This part carries a finished brush along the edge of a cabinet's cable opening.

Datum: the opening's near edge, upper face of the sheet, mid-length.
- Sheet holes: 4.5 mm, 15 mm back, at ±92.5 mm, each up to 1 mm out. M4 screws come from below; nuts with 10 mm flanges tighten on your part.
- Brush: 354 mm long, bristles towards the opening. Its steel spine is centred 3.85 mm up, with its flat base 6.5 mm back. It is 4.73 mm wide at 4.65 mm back, then each side converges at 20 degrees, to 2.8 mm wide at 1.7 mm back. The last 2.5 mm at each end narrow by a further 0.5 mm there.

Hold the brush against 20 N in any direction. It goes in after your part is surface-finished.

Limits: 400 mm long, 30 mm behind the edge, 12 mm high, 80 g. Black, indoor use, 60,000 a year.

At 60,000 a year an extrusion die pays, and one section can hold both brush and flange. I choose 6063-T6, sawn to 355 mm, drilled and anodised black; it weighs about 47 g.

The channel's mouth is 3.4 mm, narrower than the 4.73 mm spine, so the brush enters from an end. It has 0.6 mm of play at the walls and 0.35 mm between the lips.

With the brush in, both lips are crimped over 12 mm at each end: 0.4 mm at the mouth's edge, fading to nothing at the web. Their faces then match the spine's 20 degree sides and press its base against the web. Over the narrowed ends the crimp deepens to 0.75 mm, which stops the brush sliding.

The flange is 1.2 mm thick. Its 7.5 mm holes let an M4 screw move 1.75 mm, enough for the sheet's 1 mm error. A 10 mm nut flange still covers the bore, and clears the web's corner radius.

The part in CadQuery (millimetres):

```python
"""Holder, drawn upside down: the face that lies on the sheet is on top, at z = 7.7. y runs back from the opening's edge."""

from math import cos, radians, sin
import cadquery as cq

LENGTH = 355
WIDTH = 25
WALL = 1.2
CHANNEL_HEIGHT = 7.7  # takes a size 4 strip brush backing with 0.6 of play
CHANNEL_DEPTH = 7.7
LIP_FACE = (1.7, 3)  # from and to: each lip lies flat on a sloping wall of the backing
LIP_ROOT = 3.5
EDGE_R = 0.4
CORNER_R = 0.8
FLUTE_WIDTH = 4.5  # along the mounting face, over the web
FLUTE_DEPTH = 0.2
FLUTE_AT = 6  # from the mouth
HOLE_D = 7.5  # oversize on M4; the nut's flange covers it up to 1.25 off centre
HOLE_DEBURR_D = 7.9  # on both faces
HOLE_PITCH = 185  # the cabinet's own pattern, no rack standard
HOLE_FROM_EDGE = 10
CRIMP = 0.4  # near the ends both lips are pressed in, and wedge the backing's base against the web
CRIMP_LOCK = 0.75  # and further behind its pinched ends, so that it can't slide
CRIMP_LENGTH = 12
CRIMP_RUN_OUT = 5
BITE = 0.04  # of each lip into the backing, and of its pinched ends into the wire
STRIP = 0.75
BACKING_SET_BACK = 0.5  # keeps its sheared ends inside the holder
CLOSE = 20  # degrees that each wall is closed on the fill, after springback
SQUEEZE = 0.15  # share of its thickness that the fill loses between the wire and the closed backing
PINCH_LENGTH = 1
PINCH_RUN_OUT = 1.5
WIRE_D = 2  # wider than the closed neck
BRISTLE_D = 0.2  # fine enough to close round a cable, stiff enough to span the opening
LAYERS = 3  # of filament round the wire; each gives two rows of bristles
ROW_PITCH = 0.17  # before the squeeze, where each row nests in the next
BACKING_LENGTH = LENGTH - 2 * BACKING_SET_BACK
FILL_LENGTH = BACKING_LENGTH - 2 * (PINCH_LENGTH + PINCH_RUN_OUT)
FOLD = (1 - SQUEEZE) * (BRISTLE_D + (LAYERS - 1) * ROW_PITCH)  # thickness of the squeezed fill
FOLD_R = WIRE_D / 2 + FOLD  # from the wire's axis to the backing's base, and to each of its walls
WEB_Y = CHANNEL_DEPTH - WALL
WIRE_Y = WEB_Y - STRIP - FOLD_R
WIRE_Z = CHANNEL_HEIGHT / 2


def wall_height(y, close, distance):
    """Height at y of a wall that is closed by an angle, and passes the wire's axis at a distance."""
    return (distance + y * sin(radians(close))) / cos(radians(close))


def holder_section(crimp=0):
    outer, inner = CHANNEL_HEIGHT / 2, CHANNEL_HEIGHT / 2 - WALL
    lip = [(y, wall_height(y - WIRE_Y, CLOSE, FOLD_R + STRIP - BITE) + CRIMP * (1 - y / WEB_Y), EDGE_R) for y in LIP_FACE]
    jaw = [(WEB_Y, outer, 0), (0, outer, CORNER_R), (0, inner, EDGE_R), *lip, (LIP_ROOT, inner, EDGE_R), (WEB_Y, inner, EDGE_R)]
    upper = [(y, z - crimp * (1 - y / WEB_Y), r) for y, z, r in jaw]  # y, z from the mouth's middle, radius
    lower = [(y, -z, r) for y, z, r in upper[:0:-1]]
    corners = [(CHANNEL_DEPTH, -outer, CORNER_R), (CHANNEL_DEPTH, inner, CORNER_R), (WIDTH, inner, EDGE_R), (WIDTH, outer, EDGE_R),
               *upper, *lower]
    flute_r = FLUTE_WIDTH**2 / (8 * FLUTE_DEPTH) + FLUTE_DEPTH / 2
    points = [(y, WIRE_Z + z) for y, z, r in corners]
    section = cq.Sketch().polygon(points + points[:1])
    for radius in (CORNER_R, EDGE_R):
        spots = [cq.Vector(y, WIRE_Z + z, 0) for y, z, r in corners if r == radius]
        section = (
            section.vertices()
            .filter(lambda v: any((v.Center() - spot).Length < 1e-4 for spot in spots))
            .fillet(radius)
            .reset()
        )
    return (
        section.push([(FLUTE_AT, CHANNEL_HEIGHT - FLUTE_DEPTH + flute_r)])
        .circle(flute_r, mode="s")
        .reset()
    )


end = [(LENGTH / 2 - CRIMP_LENGTH - CRIMP_RUN_OUT, 0), (LENGTH / 2 - CRIMP_LENGTH, CRIMP),
       (FILL_LENGTH / 2, CRIMP), (FILL_LENGTH / 2 + PINCH_RUN_OUT, CRIMP_LOCK), (LENGTH / 2, CRIMP_LOCK)]
sections = [holder_section(pressed).moved(cq.Location((0, 0, x)))
            for x, pressed in sorted(end + [(-x, pressed) for x, pressed in end])]
holder = cq.Workplane("YZ").placeSketch(*sections).loft(ruled=True)

for z, normal in ((CHANNEL_HEIGHT, (0, 0, 1)), (CHANNEL_HEIGHT - WALL, (0, 0, -1))):
    face = cq.Plane(origin=(0, WIDTH - HOLE_FROM_EDGE, z), xDir=(1, 0, 0), normal=normal)
    holder = (
        holder.copyWorkplane(cq.Workplane(face))
        .rarray(HOLE_PITCH, 1, 2, 1)
        .cskHole(HOLE_D, HOLE_DEBURR_D, 90, depth=WALL)
    )

result = holder
```
